This part closes the gear end of a small servo, carries its shaft bearing and gear pins, and bolts it to a bracket. Datum: output axis at the split with the middle case, x toward the motor, z up.

- Split outline: 29 x 13, from x = -7.3; locating lip 0.93 inside it, 0.7 high
- Ball bearing 6 x 10 x 2.5: z 7.2 to 9.7, 150 N; a 5.9 spline passes out
- Output wheel: 10.9 across, z 3.3 to 7.05
- Pin 1.2: x = 7.02, top at z 9.7, 70 N; its gears end at z 6.95
- Pin 1.0: x = 13.47, top at z 6.65, 20 N; its gears end at z 3.3
- Both gear stacks: 0.2 end play; wheels 10.8 across
- Four 1.4 screws: 1.8 inside the outline, tips at z 3.5
- Bracket screws: 35.8 apart, in grommets for a 4.2 hole and 1.6 panel
- Horns sweep above z 11.6

Greased, -20 to 60 °C; 200,000 a year.

All the seats must keep their places relative to each other, so one moulding holds them, formed by the same core. PA6-GF30 stays stiff enough at 60 °C to grip pressed parts.

The deck is 10.5 mm high over the bearing and drops to 7.5 beyond the middle pin, which keeps walls near 0.9 mm there. Round the bearing they are thicker: 1.4 mm at the sides, 2.2 at the end away from the motor, and 3.9 across the two solid corners of that end. These corners shrink more and can pull the seat out of round, so its core must be corrected from the first shots. The bearing bore is 0.03 mm tight, and its shoulder is relieved inside 8.8 mm so that it touches only the outer ring. The side walls are hollowed to a 5.7 mm radius for the output wheel, leaving 0.8 mm.

The pins are pressed 2.55 and 3.15 mm deep, 0.01 mm tight. Their bosses end 0.2 mm above the gears and so set the end play. A cross rib braces the shorter pin's boss.

Pilot holes of 1.15 mm, 4.5 deep, let the screws form their own thread. The ears are 1.6 mm thick with 4.2 mm holes, open at the ends so that grommets push in sideways.

The part in build123d (millimetres):

```python
"""Top cover, in the servo's own frame: x from the end away from the motor, z from the servo's underside.

The output axis stands at x = 7.3, and the split with the middle case, here the upper seam, at z = 19.5.
"""

from collections import namedtuple
from math import cos, radians, sin, tan
from build123d import *

LENGTH = 29  # at the upper seam
WIDTH = 13
CORNER_R = 0.8
LOWER_SEAM, UPPER_SEAM, LOWER_DECK, RAISED_DECK = 6.4, 19.5, 27, 30
DRAFT = 0.6
BOTTOM_DRAFT = 1.5
WALL, RIB = 0.9, 0.8
DECK_END, NOSE_X, NOSE_R, NOSE_ANGLE, DECK_EDGE_R = 14.2, 13.8, 4.8, 70, 0.8
SLOPE_TOP, SLOPE_FOOT, LEDGE = 26.7, 27.9, 25.1
TAB_OUT, TAB_THICK, TAB_R = 6.4, 1.6, 1
TAB_WIDTH, TAB_HOLE, TAB_SLOT, TAB_PITCH = 11, 4.2, 2.8, 35.8  # open holes for the grommets
SCREW_INSET = 1.8
SCREW_CLEAR = 1.55
SCREW_PILOT = 1.15
PILOT_DEPTH = 4.5
DECK_POCKETS, DECK_POCKET_R = ((12, 4.6), (12, -4.6)), 0.7
LEAD_IN = 0.3
CEILING = LOWER_DECK - WALL
SCREWS = [(x, side * (WIDTH / 2 - SCREW_INSET)) for x in (SCREW_INSET, LENGTH - SCREW_INSET) for side in (1, -1)]
Pinion = namedtuple("Pinion", "module teeth shift tip_d socket_d")  # its teeth run on as stubs, pressed into a toothed socket in its wheel
FINE_PINION = Pinion(0.3, 8, 0.5, 3.25, 2.6)  # the finest hob; the first stages would be module 0.2 to 0.25
COARSE_PINION = Pinion(0.4, 9, 0.5, 4.75, 3.8)
Stage = namedtuple("Stage", "pinion wheel face shift backlash")  # the backlash comes off the wheel
STAGE_2 = Stage(FINE_PINION, 35, 0.7, -0.5, 0.04)
STAGE_3 = Stage(FINE_PINION, 35, 1.4, -0.5, 0.04)
STAGE_4 = Stage(COARSE_PINION, 25, 3.75, 0.1, 0.04)
FINE_CENTRES, COARSE_CENTRES = 6.45, 7.02
END_PLAY = 0.2
THRUST_NOSE = 0.15
GEAR_GAP = END_PLAY + 0.2  # wheels that pass over each other stay apart at the end of their play and tolerances
MIDDLE_PIN_D = 1.2
MIDDLE_PIN = 11.8
SECOND_PIN_D = 1
SECOND_PIN = 7
PIN_TIGHT = 0.01
PIN_LEAD_IN = 0.15
PIN_CHAMFER = 0.1
PIN_BOSS_R = 1.4
OUTPUT_X = 7.3
MIDDLE_X = OUTPUT_X + COARSE_CENTRES
MOTOR_X = MIDDLE_X + FINE_CENTRES  # the second pin stands over the motor
WHEEL_ROOM, OUTPUT_ROOM_R = 0.2, 5.7
BRIDGE_CEILING = 18.95
PINION_2_Z = BRIDGE_CEILING + RIB
WHEEL_2_Z = PINION_2_Z + THRUST_NOSE
WHEEL_3_Z = WHEEL_2_Z + STAGE_2.face + GEAR_GAP
OUTPUT_Z = WHEEL_3_Z + STAGE_3.face + GEAR_GAP
PINION_2_TOP, PINION_3_TOP = OUTPUT_Z, OUTPUT_Z + STAGE_4.face - 0.1
DECK_CEILING = OUTPUT_Z + STAGE_4.face + WHEEL_ROOM
PIN_END_ROOM = 0.15  # under the foot of each gear pin, so that the seam closes first
MIDDLE_PIN_Z, SECOND_PIN_Z = RAISED_DECK - RIB - MIDDLE_PIN, BRIDGE_CEILING + PIN_LEAD_IN - PIN_CHAMFER + PIN_END_ROOM
SHAFT_HOLE = 6.3
BEARING_D = 10
BEARING_WIDE = 2.5
BEARING_RING = 0.6
BEARING_TIGHT, BEARING_RELIEF = 0.03, 0.1
BEARING_Z = RAISED_DECK - RIB - BEARING_WIDE
UP = (Align.CENTER, Align.CENTER, Align.MIN)


def level(z, way=1):
    """A level sketch plane that faces up (1) or down (-1)."""
    return Plane(origin=(0, 0, z), x_dir=(1, 0, 0), z_dir=(0, 0, way))


def polar(r, angle):
    return r * cos(radians(angle)), r * sin(radians(angle))


def flare(z):
    """How far the case wall at height z stands outside the upper seam; it is widest at the lower seam."""
    return (UPPER_SEAM - max(z, LOWER_SEAM)) * tan(radians(DRAFT)) - max(LOWER_SEAM - z, 0) * tan(radians(BOTTOM_DRAFT))


def drafted(sketch, amount, angle=DRAFT):
    """Each face of a sketch, extruded the way it faces with draft on all its sides."""
    prisms = []
    for face in sketch.faces():
        base = Plane(face)
        with BuildPart() as prism:
            extrude(face, amount)
            draft(prism.faces().filter_by(base, reverse=True), base, angle)
        prisms.append(prism.part)
    return prisms


def corner_blocks(plane, radius):
    """The four case corners, each out to a radius round its screw."""
    reach = 3
    with BuildSketch(plane) as blocks:
        with Locations(*[(x + (reach if x > LENGTH / 2 else -reach) / 2, y + (reach if y > 0 else -reach) / 2) for x, y in SCREWS]):
            RectangleRounded(2 * radius + reach, 2 * radius + reach, radius)
    return blocks.sketch


def case_plan(plane, inset=0, column_r=0):
    """The outline of the case on a level plane, inset from its wall, less the screw columns."""
    grow = flare(plane.origin.Z) - inset
    with BuildSketch(plane) as plan:
        with Locations((LENGTH / 2, 0)):
            RectangleRounded(LENGTH + 2 * grow, WIDTH + 2 * grow, max(CORNER_R + grow, 0.3))
        if column_r:
            add(corner_blocks(Plane.XY, column_r), mode=Mode.SUBTRACT)
    return plan.sketch


def lathe_profile(points):
    """A closed half section from (diameter, z) points."""
    with BuildSketch(Plane.XZ) as section:
        Polygon(*[(d / 2, z) for d, z in points], align=None)
    return section.sketch


def pin_hole(x, d, mouth, end):
    """The half section of a blind hole for a gear pin, with a lead-in."""
    way = 1 if end > mouth else -1
    return Pos(x, 0) * lathe_profile([(0, mouth), (d + 2 * PIN_LEAD_IN, mouth), (d, mouth + way * PIN_LEAD_IN), (d, end), (0, end)])


def upright(x, y=0):
    return Axis((x, y, 0), (0, 0, 1))


with BuildPart() as cover:
    add(drafted(case_plan(level(UPPER_SEAM)), RAISED_DECK - UPPER_SEAM))
    # Step down to the lower deck, leaving the raised deck and its round nose
    nose_x, nose_y = polar(NOSE_R, NOSE_ANGLE)
    edge = WIDTH / 2 + 0.3
    with BuildSketch(level(RAISED_DECK, -1), mode=Mode.PRIVATE) as step:
        with BuildLine():
            Polyline((NOSE_X + nose_x, nose_y), (DECK_END - 0.2, edge), (LENGTH + 1, edge), (LENGTH + 1, -edge), (DECK_END - 0.2, -edge), (NOSE_X + nose_x, -nose_y))
            ThreePointArc((NOSE_X + nose_x, -nose_y), (NOSE_X + NOSE_R, 0), (NOSE_X + nose_x, nose_y))
        make_face()
    add(drafted(step.sketch, RAISED_DECK - LOWER_DECK), mode=Mode.SUBTRACT)
    fillet(cover.faces().sort_by(Axis.Z)[-1].edges(), DECK_EDGE_R)
    # Slope and ledge at the motor end
    with BuildSketch(Plane.XZ):
        Polygon((SLOPE_TOP, LOWER_DECK), (SLOPE_FOOT, LEDGE), (LENGTH - 0.4, LEDGE - 0.1), (LENGTH + 0.2, LEDGE - 0.7), (LENGTH + 0.2, LOWER_DECK), align=None)
    extrude(amount=WIDTH, both=True, mode=Mode.SUBTRACT)
    # Mounting tabs
    with BuildSketch(level(UPPER_SEAM), mode=Mode.PRIVATE) as tabs:
        with Locations((LENGTH / 2, 0)):
            RectangleRounded(LENGTH + 2 * TAB_OUT, TAB_WIDTH, TAB_R)
    add(drafted(tabs.sketch, TAB_THICK, 1))
    with BuildSketch(level(UPPER_SEAM + TAB_THICK, -1), mode=Mode.PRIVATE) as holes:
        for side in (1, -1):
            with Locations((LENGTH / 2 + side * TAB_PITCH / 2, 0)):
                Circle(TAB_HOLE / 2)
                with Locations((side * TAB_HOLE / 2, 0)):
                    Rectangle(TAB_HOLE, TAB_SLOT)
    add(drafted(holes.sketch, TAB_THICK, 1), mode=Mode.SUBTRACT)
    # Gear chamber, whose roof is higher under the raised deck and follows the slope
    with BuildSketch(level(DECK_CEILING, -1), mode=Mode.PRIVATE) as lower_roof:
        with Locations((DECK_END - WALL, 0)):
            Rectangle(LENGTH, WIDTH, align=(Align.MIN, Align.CENTER))
        with Locations((NOSE_X, 0)):
            Circle(NOSE_R - WALL, mode=Mode.SUBTRACT)
    with BuildPart(mode=Mode.SUBTRACT):
        add(drafted(case_plan(level(UPPER_SEAM), WALL, PIN_BOSS_R), DECK_CEILING - UPPER_SEAM))
        add(drafted(lower_roof.sketch, DECK_CEILING - CEILING), mode=Mode.SUBTRACT)
        with BuildSketch(Plane.XZ):
            Polygon((SLOPE_TOP - WALL / 2 - 0.1, CEILING), (SLOPE_FOOT - WALL / 2 - 0.1, LEDGE - WALL), (LENGTH, LEDGE - WALL - 0.2), (LENGTH, CEILING), align=None)
        extrude(amount=WIDTH, both=True, mode=Mode.SUBTRACT)
    # Room for the output gear's teeth in the side walls
    with BuildSketch(level(UPPER_SEAM), mode=Mode.PRIVATE) as room, Locations((OUTPUT_X, 0)):
        Circle(OUTPUT_ROOM_R)
    add(drafted(room.sketch, DECK_CEILING - UPPER_SEAM), mode=Mode.SUBTRACT)
    # Bearing seat; its shoulder touches the outer ring only
    seat_d, shoulder, relief_d = BEARING_D - BEARING_TIGHT, BEARING_Z + BEARING_WIDE, BEARING_D - 2 * BEARING_RING
    seat = [(0, DECK_CEILING), (seat_d + LEAD_IN, DECK_CEILING), (seat_d, DECK_CEILING + LEAD_IN), (seat_d, shoulder), (relief_d, shoulder), (relief_d, shoulder + BEARING_RELIEF),
            (SHAFT_HOLE, shoulder + BEARING_RELIEF), (SHAFT_HOLE, RAISED_DECK), (0, RAISED_DECK)]
    revolve(Pos(OUTPUT_X, 0) * lathe_profile(seat), upright(OUTPUT_X), mode=Mode.SUBTRACT)
    # Pockets that keep the raised deck's walls even, and leave the middle pin a boss with a rib
    with BuildSketch(level(DECK_CEILING), mode=Mode.PRIVATE) as pockets:
        with Locations((NOSE_X, 0)):
            Circle(NOSE_R - WALL - 0.05)
            Rectangle(WIDTH, WIDTH, align=(Align.MIN, Align.CENTER), mode=Mode.INTERSECT)
            Rectangle(WIDTH, RIB, mode=Mode.SUBTRACT)
        with Locations((MIDDLE_X, 0)):
            Circle(PIN_BOSS_R + 0.1, mode=Mode.SUBTRACT)
        with Locations(*DECK_POCKETS):
            Circle(DECK_POCKET_R)
    add(drafted(pockets.sketch, RAISED_DECK - WALL - DECK_CEILING, 1), mode=Mode.SUBTRACT)
    # The gear pins are pressed in at their loaded ends: a thrust pad for the middle pin, a ribbed boss for the second
    middle_mouth, second_mouth = PINION_3_TOP + END_PLAY, PINION_2_TOP + END_PLAY
    with Locations((MIDDLE_X, 0, middle_mouth)):
        Cylinder(PIN_BOSS_R, DECK_CEILING - middle_mouth, align=UP)
    with Locations((MOTOR_X, 0, second_mouth)):
        Cone(PIN_BOSS_R - 0.05, PIN_BOSS_R, CEILING - second_mouth, align=UP)
    with BuildSketch(level(CEILING, -1), mode=Mode.PRIVATE) as brace, Locations((MOTOR_X, 0)):
        Rectangle(RIB, WIDTH - WALL)
    add(drafted(brace.sketch, CEILING - second_mouth - GEAR_GAP))
    for x, d, mouth, end in ((MIDDLE_X, MIDDLE_PIN_D, middle_mouth, MIDDLE_PIN_Z + MIDDLE_PIN), (MOTOR_X, SECOND_PIN_D, second_mouth, SECOND_PIN_Z + SECOND_PIN)):
        revolve(pin_hole(x, d - PIN_TIGHT, mouth, end), upright(x), mode=Mode.SUBTRACT)
    # Pilot holes for the case screws
    with Locations(level(UPPER_SEAM, -1)), Locations(*SCREWS):
        CounterSinkHole(SCREW_PILOT / 2, SCREW_CLEAR / 2, PILOT_DEPTH, 60)

result = cover.part
```
